A servo motor turns a robot's base through this pinion, which drives an 88-tooth spur gear of module 1.5 and 20° pressure angle at 85.5 mm between centres. The motor's shaft is 19 mm across with a 6 mm key; its seat runs 20 mm from a shoulder to the shaft's end, where a 28 mm washer and an M6 screw clamp the pinion. Counted from that shoulder, the gear's teeth lie between 4 and 20 mm. The pinion runs in grease in a round room of 47 mm, at up to 3,430 rpm and 17 N m peak, in both directions. Play must stay small, since it shows at the torch. We build 150 robots a year.

Centres and gear settle the teeth: 2 x 85.5 / 1.5 = 114, less 88, leaves 26. The tip circle is then 42 mm, which clears the room by 2.5 mm all round.

Peak torque puts 17 / 0.0195 = 870 N on a tooth. Over the gear's 16 mm that is about 110 MPa at the root, easy for 16MnCr5; the case is hardened for wear under constant reversing. Each tooth is only 0.06 mm thinner than nominal, to keep play down.

The pinion is 20.5 mm wide. That covers the gear's whole face and stands 0.5 mm past the shaft's end, so the washer clamps the pinion and not the shaft. A broached keyway leaves about 5 mm of steel under the tooth roots. The piece is turned, broached and hobbed, then hardened, and its bore is ground last, which takes out the distortion at the fit on the shaft.

The model, in build123d:

```python
"""J1 pinion."""

import math
from collections import namedtuple
from functools import cache
from build123d import *

Servo = namedtuple("Servo", "square pcd screw spigot shaft reach seat key flange body brake encoder rotor stack tip_screw")
SERVO_1800 = Servo(110, 130, 8, 95, 19, 45, 20, 6, 12, 110, 30, 25, 64, 80, 6)
Gear = namedtuple("Gear", "module teeth width")
J1_PINION = Gear(1.5, 26, 20.5)
BACKLASH = 0.06  # off each wheel's teeth
WAYS = {"+X": Vector(1, 0, 0), "-X": Vector(-1, 0, 0), "+Y": Vector(0, 1, 0), "-Y": Vector(0, -1, 0), "+Z": Vector(0, 0, 1), "-Z": Vector(0, 0, -1)}
ORIGIN = (0, 0, 0)


def towards(way):
    return WAYS[way] if isinstance(way, str) else Vector(way).normalized()


def facing(way, at=ORIGIN):
    """The plane through a point that looks along way."""
    normal = towards(way)
    return Plane(at, x_dir=(0, 1, 0) if abs(normal.X) > 0.01 else (1, 0, 0), z_dir=normal)


def polar(r, angle):
    return r * math.cos(math.radians(angle)), r * math.sin(math.radians(angle))


def outline(points):
    """A face through (u, v) corners; a third number rounds that corner."""
    corners, ends = [Vector(*p[:2]) for p in points], []
    for k, (point, corner) in enumerate(zip(points, corners)):
        if len(point) == 2 or not point[2]:
            ends.append((corner,))
            continue
        a, b = (corners[k - 1] - corner).normalized(), (corners[(k + 1) % len(corners)] - corner).normalized()
        half = math.radians(a.get_angle(b)) / 2
        leg, bulge = point[2] / math.tan(half), point[2] / math.sin(half) - point[2]
        ends.append((corner + a * leg, corner + (a + b).normalized() * bulge, corner + b * leg))
    edges = []
    for this, following in zip(ends, ends[1:] + ends[:1]):
        if len(this) == 3:
            edges.append(Edge.make_three_point_arc(*this))
        if (following[0] - this[-1]).length > 1e-6:
            edges.append(Edge.make_line(this[-1], following[0]))
    return Face(Wire(edges))


def oblong(u0, u1, v0, v1, r=0):
    return outline([(u0, v0, r), (u1, v0, r), (u1, v1, r), (u0, v1, r)])


def disc(d, at=(0, 0)):
    return Face(Wire.make_circle(d / 2, Plane(at)))


def prism(plane, face, low, high):
    return Solid.extrude(plane.offset(low) * face, plane.z_dir * (high - low))


def turned(way, at, profile):
    """A solid of revolution about way from (radius, height) corners, or from a face."""
    plane = facing(way, at)
    section = Plane(plane.origin, x_dir=plane.x_dir, z_dir=-plane.y_dir) * (profile if isinstance(profile, Face) else outline(profile))
    return Solid.revolve(section, 360, Axis(plane.origin, plane.z_dir))


def remove(*solids):
    add(list(solids), mode=Mode.SUBTRACT)


def gear_outline(gear):
    """Involute teeth of 20 degrees, one of them on +X."""
    pitch, pressure = gear.module * gear.teeth / 2, math.radians(20)
    base, tip, root = pitch * math.cos(pressure), pitch + gear.module, pitch - 1.25 * gear.module
    involute = lambda r: math.tan(a := math.acos(min(base / r, 1))) - a
    half = lambda r: math.degrees((math.pi * gear.module / 2 - BACKLASH) / (2 * pitch) + involute(pitch) - involute(r))
    radii, edges = [root + (tip - root) * k / 4 for k in range(5)], []
    for k in range(gear.teeth):
        a, b = k * 360 / gear.teeth, (k + 1) * 360 / gear.teeth
        rising, falling = [Vector(polar(r, a - half(r))) for r in radii], [Vector(polar(r, a + half(r))) for r in radii[::-1]]
        edges += [Edge.make_spline(rising), Edge.make_line(rising[-1], falling[0]), Edge.make_spline(falling), Edge.make_line(falling[-1], polar(root, b - half(root)))]
    return Face(Wire(edges))


def broken(section, size=0.5):
    """The section with a chamfer on each of its outer corners."""
    out = []
    for k, corner in enumerate(section):
        before, here, after = Vector(section[k - 1]), Vector(corner), Vector(section[(k + 1) % len(section)])
        if (here - before).cross(after - here).Z > 0 and corner[0]:
            out += [tuple(here + (p - here).normalized() * size)[:2] for p in (before, after)]
        else:
            out.append(corner)
    return out


def wheel_section(gear, bore, hub=()):
    tip = gear.module * (gear.teeth + 2) / 2
    top = [(hub[0] / 2, gear.width), (hub[0] / 2, gear.width + hub[1]), (bore / 2, gear.width + hub[1])] if hub else [(bore / 2, gear.width)]
    return broken([(tip, 0), (tip, gear.width), *top, (bore / 2, 0)], 0.4)


J1_PINION_SECTION = wheel_section(J1_PINION, SERVO_1800.shaft)


def keyway(servo, low, high):
    return prism(Plane.XY, oblong(0, keyway_top(servo), -servo.key / 2, servo.key / 2), low, high)


def keyway_top(servo):
    return (servo.shaft + servo.key) / 2 - 0.2


def spur_wheel(gear, section, servo=None):
    tip = gear.module * (gear.teeth + 2)
    with BuildPart() as wheel:
        add(turned("+Z", ORIGIN, section))
        remove(prism(Plane.XY, disc(tip + 4) - gear_outline(gear), -1, gear.width + 1))
        if servo:
            remove(keyway(servo, -1, gear.width + 1))
    return wheel.part


@cache
def make_j1_pinion():
    return spur_wheel(J1_PINION, J1_PINION_SECTION, SERVO_1800)


result = make_j1_pinion()
```
